To change the visor of a face shield by hand, the wearer turns a few small locks that stay in the brow guard; 500,000 are needed a year. Taking the guard's outer face as zero, the guard is 2.46 mm thick with a 4.3 mm hole, and the visor's outer face lies 2.7 mm out, with a level slot of 16.5 x 8 mm crossed by an upright notch 0.5 mm deep with 30° flanks. Behind the guard a springy ring, 2 mm thick at its 2.6 mm bore and with a lip 0.8 mm high toward the guard, must be kept squeezed by 0.3 mm, and a knock on the visor loads the lock with about 130 N along the guard's face.

The lock turns, clicks and snaps into its ring, which suits acetal, moulded with the parting along the stem. Its head is 15 x 7.5 mm, so it passes the slot when level and bridges it when upright. It is 8 mm tall for the fingers, and hollow with 1.7 mm walls.

The underside stands at 2.8 mm, 0.1 mm clear of the visor. A 0.5 mm nib drops into the notch, so the lock must rise 0.4 mm before it can turn. A 7.5 mm neck rests on the guard and takes the ring's pull.

The 4 mm stem carries 130 N at 130/12.6 = 10 MPa in shear. Behind the guard a groove 2.6 mm thick and 2 mm long holds the ring. It starts 0.5 mm behind the guard, which squeezes the 0.8 mm lip by 0.3 mm. The 4.2 mm barb just passes the hole and leaves a 0.8 mm ledge.

The part in CadQuery (millimetres):

```python
"""Twist lock. A cored oblong head, a neck for the visor and a barbed stem; z = 0 is the outside of the guard's rim."""

from math import radians, tan
import cadquery as cq

DRAFT = 0.6
SLOPE = tan(radians(DRAFT))
PLAY = 0.2
GUARD_WALL = 2.2
LOCK_Z = 24.5
FRAME_T = 2.6
LOCK_L, LOCK_W, LOCK_H, LOCK_WALL, LOCK_FILLET = 15, 7.5, 8, 1.7, 1
NECK_H = FRAME_T + PLAY
NIB_H, NIB_LAND, NIB_SLOPE = 0.5, 0.4, 30  # a ridge under the head clicks into a notch of the frame when the lock is shut
RETAINER_DISH = 0.8
RETAINER_PRELOAD = 0.3
STEM_D, GROOVE_D, GROOVE_L, BARB_D, BARB_L = 4, 2.6, 2, 4.2, 2.2
STEM_L = GUARD_WALL + LOCK_Z * SLOPE + RETAINER_DISH - RETAINER_PRELOAD  # the rim thickens with its draft


def nib(length):
    """The ridge under a lock's head, or the notch for it: along x, hanging from z = 0."""
    land = NIB_LAND / 2
    root = land + NIB_H / tan(radians(NIB_SLOPE))
    return (
        cq.Workplane("YZ")
        .polyline([(-root, 0), (-land, -NIB_H), (land, -NIB_H), (root, 0)])
        .close()
        .extrude(length / 2, both=True)
    )


stem, groove, barb, ledge = STEM_D / 2, GROOVE_D / 2, BARB_D / 2, -STEM_L - GROOVE_L

head = (
    cq.Workplane("XY", origin=(0, 0, NECK_H))
    .slot2D(LOCK_L, LOCK_W)
    .extrude(LOCK_H)
    .faces(">Z")
    .edges()
    .fillet(LOCK_FILLET)
)

shank = (
    cq.Workplane("XZ")
    .polyline([
        (0, NECK_H), (0, ledge - BARB_L), (groove - PLAY, ledge - BARB_L), (barb, ledge - 2 * PLAY), (barb, ledge), (groove, ledge),
        (groove, -STEM_L), (stem, -STEM_L), (stem, 0), (LOCK_W / 2, 0), (LOCK_W / 2 - PLAY / 2, NECK_H),
    ])
    .close()
    .revolve(360, (0, 0), (0, 1))
)

lock = (
    head
    .union(nib(LOCK_L - 2 * NIB_LAND).translate((0, 0, NECK_H)))
    .union(shank)
    .copyWorkplane(cq.Workplane("XY", origin=(0, 0, NECK_H + LOCK_H)))
    .slot2D(LOCK_L - 2 * LOCK_WALL, LOCK_W - 2 * LOCK_WALL)
    .cutBlind(LOCK_WALL - LOCK_H, taper=DRAFT)
    .copyWorkplane(cq.Workplane("XY", origin=(0, 0, NECK_H + LOCK_WALL)))
    .circle(LOCK_W / 2 - LOCK_WALL - PLAY)
    .cutBlind(-NECK_H, taper=DRAFT)
)

result = lock
```
